A pool robot steers by letting one track go when its single travel motor reverses. This pinion sits on the 8 mm drive shaft and must carry up to 1.4 N m forward, yet let the shaft turn freely inside it in reverse. A 3 × 14 mm pin slides crosswise through the shaft, its axis 3.5 mm outside the bearing's face. The pinion meshes with an internal ring of 48 teeth, module 1.5, shifted outward by 0.55 module, whose axis is 27 mm away and whose teeth lie 8.8 to 19.5 mm from that face; a retainer on the shaft stands at 16.6 mm. It runs wet, without grease, and we need 20,000 a year.

The sliding pin can be the pawl, which makes the freewheel a matter of one pocket in the hub. The pocket has three steps between radii of 6.5 and 8.8 mm. The pin is 14 mm long and two step tips would need it within 13 mm, so one end always stands at least 0.5 mm past the tips. In reverse the ramps push it to and fro. With three steps, drive is taken up within 120°.

With the pin fully out, one step carries 1.4 N m at about 7.5 mm radius: 188 N, some 33 MPa if the pin's full width bears. But the step is flat and the pin round, so acetal, which yields near 65 MPa, dents until about half that width bears. Caught by only 0.5 mm, a step gets 207 N on at most 1.5 mm², or 138 MPa, and its tip crushes. So a pocket in acetal would miss the 1.4 N m: at such a catch it would hold 0.66 N m at most, and the end that first meets a step may catch by less still. The hub's first 4 mm, round the pocket, is therefore a sintered ring of hardened 17-4 PH stainless steel, moulded in and keyed by three round lugs, 2.5 mm thick and 2 mm high, each centred 2.1 mm behind a step's face. At 8.7 mm radius the torque puts 54 N on each lug, and as the pin pushes one step only, each also takes a third of that step's 207 N. On the lug behind the step the two make 120 N, or 24 MPa on the acetal, which bears it. That steel yields above 900 MPa. At a 0.5 mm catch it carries the 207 N once 0.46 mm of the round pin's width bears, and for that pin and step flatten by only about 0.02 mm. The pin takes as much, and its 316 stainless steel may yield from about 205 MPa, so I ask the pin's designer for the same 3 × 14 mm in hardened 17-4 PH. An end that catches by too little to hold slips in, and the other, then at least 1 mm past the tips, takes the next step. Between the ring and the bearing goes a loose acetal washer, a separate piece 1 mm thick, 21.6 mm across and 8.2 mm in the bore. It is put on the shaft before the pin, so that no steel rubs on the bearing's face. The rest of the pinion is acetal, which slides well when wet.

The 27 mm offset and the 48-tooth ring fix 12 teeth. I shift them outward by 0.35 module to thicken their roots. Over the 7.5 mm that mesh, 156 N stresses them to about 43 MPa.

The pinion is injection moulded onto the ring and parted between hub and teeth. Its 8.2 mm bore turns freely on the shaft.

The model, in build123d, draws the steel ring and the acetal as the one piece that leaves the mould, so the lugs lie hidden inside it. The washer isn't drawn, but its room is left free:

```python
"""Freewheel pinion, with its steel ring moulded in. z = 0 is the loose washer's end, 0.1 outside the bearing's face; z points away from the bearing."""

import math
from functools import cache
from build123d import *

X = Vector(1, 0, 0)
Z = Vector(0, 0, 1)
RIB_DRAFT = 0.6
MODULE, PRESSURE, BACKLASH = 1.5, 20.0, 0.3
PINION_TEETH = 12
PINION_SHIFT = 0.35
FACE = 8.0
PIN_PHASE = 7.5
SHAFT_FIT = 8.2
PIN_D = 3.0
PINION_PIN_X = 108.5
PINION_X = 105.1
PINION_HUB = 8.2
RATCHET, RATCHET_STEPS, RATCHET_RAMP = (6.5, 8.8), 3, 53.0  # the freewheel's pocket: radii at a step, and the angle at which a ramp begins
WASHER_T = 1.0  # the loose washer between the bearing and the hub


def tan(degrees):
    return math.tan(math.radians(degrees))


def polar(radius, degrees):
    return Vector(radius, 0).rotate(Axis.Z, degrees)


def peg(d, at, way, long, draft=RIB_DRAFT):
    """A round boss, or the pin of a hole: d across at its root, narrowing along its way."""
    root = Plane(origin=at, z_dir=way)
    return Solid.make_cone(d / 2, d / 2 - long * tan(draft), long, root) if draft else Solid.make_cylinder(d / 2, long, root)


def gear_outline(teeth, shift=0.0, thin=BACKLASH / 2, tip=None, root=None, z=0.0):
    """An involute gear with a tooth on +x. thin is taken off each tooth's thickness."""
    pitch = MODULE * teeth / 2
    base = pitch * math.cos(math.radians(PRESSURE))
    tip, root = tip or pitch + MODULE * (1 + shift), root or pitch - MODULE * (1.25 - shift)
    involute = lambda r: math.degrees(math.sqrt(max(r / base, 1) ** 2 - 1) - math.acos(min(base / r, 1)))
    half = lambda r: math.degrees((math.pi * MODULE / 2 + 2 * shift * MODULE * tan(PRESSURE) - thin) / (2 * pitch)) + involute(pitch) - involute(r)
    start, step, edges = max(root, base), 360 / teeth, []
    radii = (start, (start + tip) / 2, tip)
    for k in range(teeth):
        at = lambda r, side, turn=0: polar(r, (k + turn) * step + side * half(r)) + Z * z
        edges += [Edge.make_three_point_arc(*(at(r, -1) for r in radii)), Edge.make_line(at(tip, -1), at(tip, 1)),
                  Edge.make_three_point_arc(*(at(r, 1) for r in radii[::-1])), Edge.make_line(at(root, 1), at(root, -1, 1))]
        if start > root:
            edges += [Edge.make_line(at(root, -1), at(start, -1)), Edge.make_line(at(start, 1), at(root, 1))]
    return Wire(edges)


POCKET_DEEP, POCKET_HALF = PINION_PIN_X - PINION_X + PIN_D / 2 + 0.1, PIN_D / 2 + 0.1


def pinion(hub, start):
    """Hub from z = start, then the teeth."""
    with BuildPart() as part:
        add(peg(hub, (0, 0, start), Z, PINION_HUB - start, -RIB_DRAFT))
        extrude(Face(gear_outline(PINION_TEETH, PINION_SHIFT, z=PINION_HUB)), amount=FACE, dir=Z)
    return part.part


@cache
def make_freewheel_pinion():
    """Its pawl slides through the shaft, as in a lawn mower's wheel. Forward it drops in front of a step and drives it;
    in reverse the ramps push it to and fro, and the pinion stands."""
    pitch = 360 / RATCHET_STEPS
    tip, root = (Vector(math.sqrt(r * r - POCKET_HALF ** 2), -POCKET_HALF) for r in RATCHET)
    ramp = polar(RATCHET[1], RATCHET_RAMP)
    halfway = polar(sum(RATCHET) / 2, (RATCHET_RAMP + pitch - tip.get_angle(X)) / 2)
    with BuildPart() as part:
        add(pinion(21.6, WASHER_T))  # up to POCKET_DEEP the hub is the steel ring, beyond it acetal
        with BuildSketch(Plane.XY.rotated((0, 0, 180 - PIN_PHASE))):
            with BuildLine():
                for k in range(RATCHET_STEPS):
                    a, b, c, d, e, f = (at.rotate(Axis.Z, k * pitch) for at in (tip, root, X * RATCHET[1], ramp, halfway, tip.rotate(Axis.Z, pitch)))
                    Line(a, b)
                    ThreePointArc(b, c, d)
                    ThreePointArc(d, e, f)
            make_face()
        extrude(amount=POCKET_DEEP, mode=Mode.SUBTRACT)
        Hole(SHAFT_FIT / 2, 30)
    return part.part


result = make_freewheel_pinion()
```
